- Two of these hang a suction pad from a square tube, one on each side.
- Datum: centre of the pad's flat back. Four M8 threads lie 62 mm to either side of the tube's centreline and 22 mm fore and aft.
- A 12 mm pivot runs across the tube, 80 mm above the back.
- Two tubes are in use. The bracket's tube-side face stands 32 mm from the centreline on one and 22.5 mm on the other.
- On the wide tube the pivot leaves 5 mm for the bracket's thickness. On the narrow one it is a bolt, which clamps the brackets to the tube.
- Loads per bracket: 1.05 kN of pull, or 0.8 kN along the pivot when half the pads have failed.
- Outdoors, handled with bare hands.
- 1,200 a year.

One bracket should fit both tubes, since 1,200 of a single kind are cheaper than two kinds. Its two screw holes are therefore slots, 9 mm wide with 9.5 mm between end centres, which is the difference between the two positions.

It is an angle of 4 mm S355, laser-cut, folded once, tumbled and zinc-plated. The 4 mm leaves 1 mm of play on the wide tube's pivot. The ear tapers from 72 mm at the bend to a 22 mm radius round the 12.5 mm hole.

Pull bends the foot most on the narrow tube: 1.05 kN × 37.5 mm over the 144 mm³ left beside the slots is 273 MPa. The load along the pivot is worse: 0.8 kN × 78 mm gives about 430 MPa there. That is above the 355 MPa yield, so the foot may bend slightly. I accept that for an emergency, to be proved by test.

The part in build123d (millimetres):

```python
"""Pad bracket. Origin on the pad's back, under the middle of the bracket's tube-side face, not at the pad's centre. y runs away from the tube, z up to the pivot; the slots take up the two sizes of tube."""

import math
from build123d import *

CLEAR = {3: 3.4, 4: 4.5, 5: 5.5, 6: 6.6, 8: 9, 10: 11, 12: 13.5}
LOCK_HOLE = 12.5
EXTENSION_W = 45
TUBE_W = 55
PAD_PIVOT = 80
PAD_SCREW_X = 62
PAD_SCREW_Y = 22
BRACKET_T, BRACKET_W, BRACKET_FOOT, BRACKET_EAR = 4, 72, 52, 22
TRUNNION_COLLAR = 4
TRUNNION_PLAY = 0.5
FRAME_GRIP, EXTENSION_GRIP = TUBE_W / 2 + TRUNNION_COLLAR + TRUNNION_PLAY, EXTENSION_W / 2  # from the tube's centreline to the bracket: it hangs free on the wide tube, and is clamped to the narrow one
BEND_RELIEF = 1
CUT = Mode.SUBTRACT


def outline(*corners):
    """A polygon of (x, y) corners; (x, y, r) is a rounded one."""
    if sum(a[0] * b[1] - a[1] * b[0] for a, b in zip(corners, corners[1:] + corners[:1])) < 0:
        corners = corners[::-1]
    with BuildSketch(mode=Mode.PRIVATE) as shape:
        with BuildLine():
            Polyline(*[corner[:2] for corner in corners], close=True)
        make_face()
        for x, y, *radius in corners:
            if radius:
                fillet(shape.vertices().sort_by_distance((x, y, 0))[0], radius[0])
    return shape.sketch


def belt(*discs):
    """The outline that runs anticlockwise round (x, y, r) discs: r < 0 is a hollow curve, r = 0 a corner."""
    spans = []
    for (x0, y0, r0), (x1, y1, r1) in zip(discs, discs[1:] + discs[:1]):
        heading = math.atan2(y1 - y0, x1 - x0) - math.asin((r1 - r0) / math.hypot(x1 - x0, y1 - y0))
        out = Vector(math.sin(heading), -math.cos(heading))
        spans.append((Vector(x0, y0) + out * r0, Vector(x1, y1) + out * r1))
    with BuildSketch(mode=Mode.PRIVATE) as shape:
        with BuildLine():
            for (start, end), (following, _) in zip(spans, spans[1:] + spans[:1]):
                Line(start, end)
                if (following - end).length > 1e-6:
                    TangentArc(end, following, tangent=end - start)
        make_face()
    return shape.sketch


def flange(origin, out, up, width, wall, thickness, radius, edge=0):
    """A square bend and its wall. origin: on the outer face of the sheet, under the middle of the wall's outer face; wall: its outline, y from that face; edge rounds the wall's free edges."""
    knee, along = radius + thickness, Vector(up).cross(Vector(out))
    with BuildPart(mode=Mode.PRIVATE) as leg:
        extrude(Plane(Vector(origin), x_dir=along, z_dir=out) * wall, thickness, dir=-Vector(out))
        if edge:
            rims = leg.edges().filter_by(Axis(origin, out), reverse=True)
            fillet(rims.filter_by(lambda rim: (rim.center() - Vector(origin)).dot(Vector(up)) > knee + 2 * BEND_RELIEF), edge)
    with BuildPart(mode=Mode.PRIVATE) as bent:
        with BuildSketch(Plane(Vector(origin), x_dir=out, z_dir=-along)):
            with Locations((-knee, knee)):
                Circle(knee)
                Circle(radius, mode=CUT)
                Rectangle(knee, knee, align=(Align.MIN, Align.MAX), mode=Mode.INTERSECT)
        extrude(amount=width / 2, both=True)
        add(leg.part)
    return bent.part


def strip(width, low, high, corner=0):
    """A wall's plain outline."""
    top = (corner,) if corner else ()
    return outline((-width / 2, low), (width / 2, low), (width / 2, high, *top), (-width / 2, high, *top))


def bore_through(d, *points, plane=Plane.XY):
    """Holes right through the piece in hand, square to the plane."""
    with Locations(*[plane.location * Pos(*point) for point in points]):
        Cylinder(d / 2, 3000, mode=CUT)


Y = Vector(0, 1, 0)
Z = Vector(0, 0, 1)

knee, half = 2 * BRACKET_T, BRACKET_W / 2
ear = belt((-half, knee, 0), (half, knee, 0), (half - 10, 30, 10), (0, PAD_PIVOT, BRACKET_EAR), (10 - half, 30, 10))
with BuildPart() as part:
    extrude(strip(BRACKET_W, knee, BRACKET_FOOT, 10), BRACKET_T)
    add(flange((0, 0, 0), -Y, Z, BRACKET_W, ear, BRACKET_T, BRACKET_T))
    bore_through(LOCK_HOLE, (0, PAD_PIVOT), plane=Plane.XZ)
    with BuildSketch():
        with Locations(*[(x, PAD_SCREW_X - (FRAME_GRIP + EXTENSION_GRIP) / 2) for x in (-PAD_SCREW_Y, PAD_SCREW_Y)]):
            SlotCenterToCenter(FRAME_GRIP - EXTENSION_GRIP, CLEAR[8], rotation=90)
    extrude(amount=BRACKET_T, mode=CUT)

result = part.part
```
